We need a fixed vertical fin for a light model airplane, with at least 1.2 dm² of side area. It also closes the tail fitting from above.

Datum: the fitting's flat top face is z = 0, its front end y = 0, y runs aft. That face is about 145 mm long and 25 mm wide at its widest, around y 92 to 124. Two locating keys stand 2.1 mm above it, at y 67 to 71.5 and y 128 to 132.5. Between them the fitting is open, and a servo sits inside.

The elevator turns about y 161, z -6.7. Its trailing edge, 25 mm behind that axis, rises 12.5 mm; stay clear of it.

A 10 degree sideslip at 30 m/s gives about 4 N sideways at mid-height. Every gram this far aft needs two to three in the nose. Make it for 60 airplanes a year.

Weight at the tail counts two to three times, so the fin is a hollow blade of foamed PLA with a skin one bead thick, 0.48 mm. One inner web, also 0.48 mm, joins the two sides. It leans back about 22 degrees, along the blade's sweep, and prints without support while the fin stands on its sole.

The blade rises 137 mm above the joint and has about 1.4 dm². Its foot swells into a fairing that covers the tail fitting. An opening in the sole drops over the two keys with 0.1 mm of play, so glue only has to hold the fin, not align it.

The trailing edge slopes aft as it rises. Low down, where the elevator swings up, it ends near y 146, well ahead of the hinge.

CAD program (CadQuery, mm):

```python
"""Fin. The fin with the fairing at its foot, which closes the tail socket from above.

Drawn in the airplane's coordinates: the brief's datum lies at y = 610, z = 29.7.
"""

import math
import cadquery as cq

SKIN = 0.48  # one bead, on the flying surfaces
POD_WALL = 0.8  # two beads
EDGE = 0.8  # thickness of every trailing edge
FIN_ROWS = [(25, 624, 754, 0.14), (31, 627, 755, 0.115), (40, 631, 757, 0.085), (58, 638, 760, 0.075), (88, 654, 767, 0.075),
            (120, 676, 776, 0.072), (146, 703, 783, 0.068), (160, 728, 786, 0.062), (167, 752, 788, 0.06)]
BOOM_Z, BOOM_HALF, BOOM_HIGH, BOOM_FULL = 21.5, 8.5, 19, 3.2
SOCKET_Y = 610
BOOM_ROW = (BOOM_HALF, BOOM_Z - BOOM_HIGH / 2, BOOM_Z, BOOM_Z + BOOM_HIGH / 2, BOOM_FULL, BOOM_FULL)
SOCKET_ROWS = [(SOCKET_Y, *BOOM_ROW), (640, 9, 12, 22, 32, 2.8, 3.2), (675, 11.5, 12, 25, 40, 1.6, 3.6), (702, 13, 12, 28, 44, 1.35, 4.4),
               (734, 13, 12, 28, 42, 1.35, 4.4), (750, 8, 15, 25, 33, 1.6, 3), (763, 3, 21.5, 23, 24.5, 2, 2)]
FIN_JOINT, FIN_KEYS, KEY_HIGH = 29.7, ((677, 681.5), (738, 742.5)), 2.4


def smooth(rows, count):
    """Rows at even steps, on curves that pass through the given ones and never overshoot them."""
    steps = [math.hypot(b[0] - a[0], max(abs(v - u) for u, v in zip(a[1:], b[1:]))) for a, b in zip(rows, rows[1:])]
    rates = [[(v - u) / h for u, v in zip(a, b)] for a, b, h in zip(rows, rows[1:], steps)]
    slopes = [rates[0], *([2 * p * q / (p + q) if p * q > 0 else 0 for p, q in zip(a, b)] for a, b in zip(rates, rates[1:])), rates[-1]]
    out = []
    for i in range(count):
        s, k = i * sum(steps) / (count - 1), 0
        while k < len(steps) - 1 and s > steps[k]:
            s, k = s - steps[k], k + 1
        t, h = s / steps[k], steps[k]
        out.append(tuple((1 + 2 * t) * (1 - t) ** 2 * a + t * (1 - t) ** 2 * h * p + t * t * (3 - 2 * t) * b + t * t * (t - 1) * h * q
                         for a, b, p, q in zip(rows[k], rows[k + 1], slopes[k], slopes[k + 1])))
    return out


def between(rows, at):
    """The row at a place between the given ones."""
    k = min(max(sum(r[0] <= at for r in rows), 1), len(rows) - 1)
    t = (at - rows[k - 1][0]) / (rows[k][0] - rows[k - 1][0])
    return tuple(a + (b - a) * t for a, b in zip(rows[k - 1], rows[k]))


def root_of(f, low, high):
    """Where f changes its sign between low and high."""
    for _ in range(50):
        mid = (low + high) / 2
        low, high = (mid, high) if (f(mid) > 0) == (f(low) > 0) else (low, mid)
    return low


def half_thick(u, chord, ratio):
    """Half the thickness of a NACA four-digit section at the fraction u of its chord."""
    return 5 * ratio * chord * (0.2969 * math.sqrt(u) - 0.126 * u - 0.3516 * u ** 2 + 0.2843 * u ** 3 - 0.1036 * u ** 4) + EDGE / 2 * u


def fin_foil(row, wall=0.0, nose=0.0):
    """An airfoil from its leading to its trailing edge; with wall, the room inside it, which begins nose behind the leading edge."""
    z, lead_y, trail_y, ratio = row
    chord = trail_y - lead_y

    def square(u):
        h = half_thick(u, chord, ratio)
        slope = (half_thick(u + 1e-5, chord, ratio) - h) / (1e-5 * chord)
        return h * h - 2 * h * wall * math.hypot(1, slope) + wall * wall

    first = max(nose, 1.3 * wall) / chord
    last = root_of(lambda u: half_thick(u, chord, ratio) - wall - 0.5, 0.3, 1) if wall else 1
    spots = [first + (last - first) * (k / 12) ** 2 for k in range(13)]
    highs = [0] + [math.sqrt(max(square(u), 0.01)) * (min(1, math.sqrt((u - first) * chord / nose)) if nose else 1) for u in spots[1:]]
    upper, lower = ([cq.Vector(way * h, lead_y + chord * u, z) for u, h in zip(spots, highs)] for way in (1, -1))
    points = upper[::-1] + lower[1:]
    return cq.Wire.assembleEdges([cq.Edge.makeSpline(points, parameters=list(range(25))), cq.Edge.makeLine(points[-1], points[0])])


def hoop(y, half, bottom, mid, top, above, below):
    """The egg-shaped outline of the tail socket across y."""
    fine = [(0, 0, bottom)]  # length so far, x, z
    for k in range(1, 201):
        s, c = math.sin(math.pi * k / 200), -math.cos(math.pi * k / 200)
        high, power = (top - mid, above) if c > 0 else (bottom - mid, below)
        x, z = half * abs(s) ** (2 / power), mid + high * abs(c) ** (2 / power)
        run, last_x, last_z = fine[-1]
        fine.append((run + math.hypot(x - last_x, z - last_z), x, z))
    step = fine[-1][0] / 12
    side = [between(fine, step * k)[1:] for k in range(1, 12)]
    outline = [(0, bottom), *side, (0, top), *((-x, z) for x, z in side[::-1]), (0, bottom)]
    points = [cq.Vector(x, y, z) for x, z in outline]
    return cq.Wire.assembleEdges([cq.Edge.makeSpline(points, tangents=[cq.Vector(step, 0, 0)] * 2, parameters=list(range(25)), scale=False)])


def half_width(rows, y, z):
    """Half the width of a body of hoops, above its widest line; 0 over its top."""
    _, half, _, mid, top, above, _ = between(rows, y)
    return half * max(1 - ((z - mid) / (top - mid)) ** above, 0) ** (1 / above)


def inset(rows, wall):
    """Rows of the room that leaves a wall inside a body."""
    out = []
    for k, (y, half, bottom, mid, top, *full) in enumerate(rows):
        a, b = rows[max(k - 1, 0)], rows[min(k + 1, len(rows) - 1)]
        step = [wall * math.hypot(1, (b[i] - a[i]) / (b[0] - a[0])) for i in (1, 2, 4)]
        out.append((y, half - step[0], bottom + step[1], mid, top - step[2], *full))
    return [r for r in out if r[1] > 1.2 and r[3] - r[2] > 1.2 and r[4] - r[3] > 1.2]


def loft(wires):
    return cq.Workplane(obj=cq.Solid.makeLoft(wires))


socket_rows, fin_rows = smooth(SOCKET_ROWS, 16), smooth(FIN_ROWS, 22)
room_rows = inset(socket_rows, POD_WALL)
y0, y1 = FIN_KEYS[0][0] - 0.1, FIN_KEYS[1][1] + 0.1

# The upright opening in the fin's sole.
side = [(half_width(room_rows, y, FIN_JOINT + KEY_HIGH - 0.3), y) for y in (y0 + (y1 - y0) * k / 8 for k in range(9))]
fin_mouth = (
    cq.Workplane("XY", origin=(0, 0, FIN_JOINT - 2))
    .polyline(side + [(-x, y) for x, y in side[::-1]])
    .close()
    .extrude(KEY_HIGH + 2.1)
)

# The room in the fairing, above the keys and between their ends.
socket_room = loft([hoop(*r) for r in room_rows]).intersect(
    cq.Workplane("XY", origin=(0, y0, FIN_JOINT + KEY_HIGH)).box(40, y1 - y0, 30, centered=(True, False, False))
)

# The room in the fin, parted by a spine.
spine = (
    cq.Workplane("YZ")
    .polyline([(700, 50), (700 + SKIN, 50), (748 + SKIN, 166), (748, 166)])
    .close()
    .extrude(20, both=True)
)
fin_room = loft([fin_foil(r, SKIN, 2.5) for r in fin_rows[:-1]]).cut(spine)

below_joint = cq.Workplane("XY", origin=(0, 600, 0)).box(40, 200, FIN_JOINT, centered=(True, False, False))

fin = (
    loft([hoop(*r) for r in socket_rows])
    .union(loft([fin_foil(r) for r in fin_rows]))
    .cut(below_joint)
    .cut(fin_mouth)
    .cut(socket_room)
    .cut(fin_room)
)

result = fin
```
